Please design the gear that turns a tank's sprocket shaft: 1.44 Nm at stall, 0.30 Nm running, either way, at up to 308 rpm. Positions run outward from the inner plate's gear side.

The shaft has a plain 5.42 mm pilot up to 12.95 mm, then a knurl of 5.6 mm over its crests from 13.1 to 16.55 mm. A 0.8 mm fillet follows, up to a 10 mm collar whose face is at 17.35 mm. The gear is pressed against that collar. The collar takes the thrust.

The driver has 37 teeth, module 0.6, 20 degrees, no shift. It is 19.2 mm away, at 12.5 to 17.35 mm, and narrows outward. Next to it, at 8.0 to 12.5 mm, a wheel of 15.1 mm tip radius turns on the same axis. The floor is 10.5 mm below our shaft. 40,000 a year, greased.

With 19.2 mm between centres and 37 teeth opposite, this gear has 27. Its 8.7 mm tip radius clears the floor by 1.8 mm.

It is die-cast in zinc and its bore reamed to 5.50 mm. The teeth run from the collar back to 13.1 mm, 0.6 mm short of the neighbouring wheel, so they are 4.25 mm wide. They are widest at the collar, opposite to the driver's taper, and carry 1.44 / 0.0081 = 178 N at stall, net of friction.

A 7.4 mm hub continues inward to 6.5 mm and steadies the gear on the pilot. It passes the wheel with 0.38 mm to spare. Its wall is under 1 mm, too thin to be stretched by a knurl, so only the solid toothed part grips. The bore's mouth has a 0.8 mm chamfer, so the gear seats on the collar and not on the fillet.

The part in CadQuery (millimetres):

```python
"""Output gear. Parted at its outer face, which is pressed home against the shaft's collar; the bore's mouth clears the fillet there."""

import math
import cadquery as cq

FLOAT = 0.15  # end float at each end of a shaft
MODULE = 0.6
PRESSURE_ANGLE = 20
THINNING = 0.07  # each toothing's half of the backlash, at the middle of its face
ROOT_R = 0.38 * MODULE  # ISO 53 basic rack
OUTPUT_WHEEL = (27, 0)
SPAN = 20  # between the plates of one unit
OUTER_BUSH = (8, 10, 2.1, 11.5, 1.5)
FACE, STEP = 4.5, 0.6
INNER_PLANE = 2.9
MIDDLE_PLANE = INNER_PLANE + FACE + STEP
OUTER_PLANE = MIDDLE_PLANE + FACE
TOOTH_DRAFT, HUB_DRAFT = 0.5, 1.5
SEAT_D = 5.5  # the output gear's bore
COLLAR_T = 1
COLLAR_TO = SPAN - OUTER_BUSH[4] - FLOAT
SEAT_TO = COLLAR_TO - COLLAR_T
SEAT_R = 0.8
OUTPUT_HUB_D, OUTPUT_HUB_FROM = 7.4, 6.5
OUTPUT_PLANE = OUTER_PLANE + STEP


def polar(radius, angle):
    return radius * math.cos(math.radians(angle)), radius * math.sin(math.radians(angle))


def taper(length, angle):
    return length * math.tan(math.radians(angle))


def turned(points):
    """A solid of revolution about z from (radius, z) corners."""
    return cq.Workplane("XZ").polyline(points).close().revolve(360, (0, 0, 0), (0, 1, 0))


def tip_radius(toothing):
    return MODULE * (toothing[0] / 2 + 1 + toothing[1])


def root_radius(toothing):
    return MODULE * (toothing[0] / 2 - 1.25 + toothing[1])


def gear_outline(toothing, z, inset=0.0):
    """Involute teeth with rounded roots at height z, the first on +x, drawn in all round by inset."""
    teeth, shift = toothing
    pressure = math.radians(PRESSURE_ANGLE)
    pitch_r = MODULE * teeth / 2
    base_r = pitch_r * math.cos(pressure)
    thickness = MODULE * (math.pi / 2 + 2 * shift * math.tan(pressure)) - THINNING
    # The centre of the rack's tip radius: so deep under the pitch line, so far beside the middle of the gap
    deep = pitch_r - root_radius(toothing) - ROOT_R
    aside = (math.pi * MODULE - thickness) / 2 - deep * math.tan(pressure) - ROOT_R / math.cos(pressure)

    def on_root(lean):
        roll = deep * math.tan(lean)
        x, y = roll + (ROOT_R + inset) * math.sin(lean), pitch_r - deep - (ROOT_R + inset) * math.cos(lean)
        return math.hypot(x, y), 180 / teeth - math.degrees(math.atan2(x, y) - (roll - aside) / pitch_r)

    def on_flank(r):
        roll = math.acos(base_r / r)
        return r, math.degrees(thickness / 2 / pitch_r + math.tan(pressure) - pressure - math.tan(roll) + roll - inset / base_r)

    half = [on_root(0), on_root(math.pi / 4), on_root(math.pi / 2 - pressure), on_flank(pitch_r + shift * MODULE), on_flank(tip_radius(toothing) - inset)]
    outline = cq.Workplane("XY", origin=(0, 0, z)).moveTo(*polar(half[0][0], -half[0][1]))
    for k in range(teeth):
        rising, falling = ([polar(r, 360 * k / teeth + way * angle) for r, angle in half] for way in (-1, 1))
        falling.reverse()
        if k:
            outline = outline.lineTo(*rising[0])
        outline = (
            outline.threePointArc(rising[1], rising[2])
            .threePointArc(rising[3], rising[4])
            .lineTo(*falling[0])
            .threePointArc(falling[1], falling[2])
            .threePointArc(falling[3], falling[4])
        )
    return outline.close().val()


def cast_teeth(toothing, wide, narrow):
    """A toothed disc, drafted from the first height to the second. Cast teeth that mesh taper opposite ways, so that they bear across their whole face."""
    inset = taper(abs(narrow - wide) / 2, TOOTH_DRAFT)
    sections = [gear_outline(toothing, wide, -inset), gear_outline(toothing, narrow, inset)]
    return cq.Workplane(obj=cq.Solid.makeLoft(sections, True))


def cast_hub(d, root, end):
    """A drafted hub of diameter d at its root."""
    return turned([(0, root), (d / 2, root), (d / 2 - taper(abs(end - root), HUB_DRAFT), end), (0, end)])


result = (
    cast_teeth(OUTPUT_WHEEL, SEAT_TO, OUTPUT_PLANE)
    .union(cast_hub(OUTPUT_HUB_D, OUTPUT_PLANE, OUTPUT_HUB_FROM))
    .copyWorkplane(cq.Workplane("XY", origin=(0, 0, SEAT_TO)))
    .cskHole(SEAT_D, SEAT_D + 2 * SEAT_R, 90, SPAN)
)
```
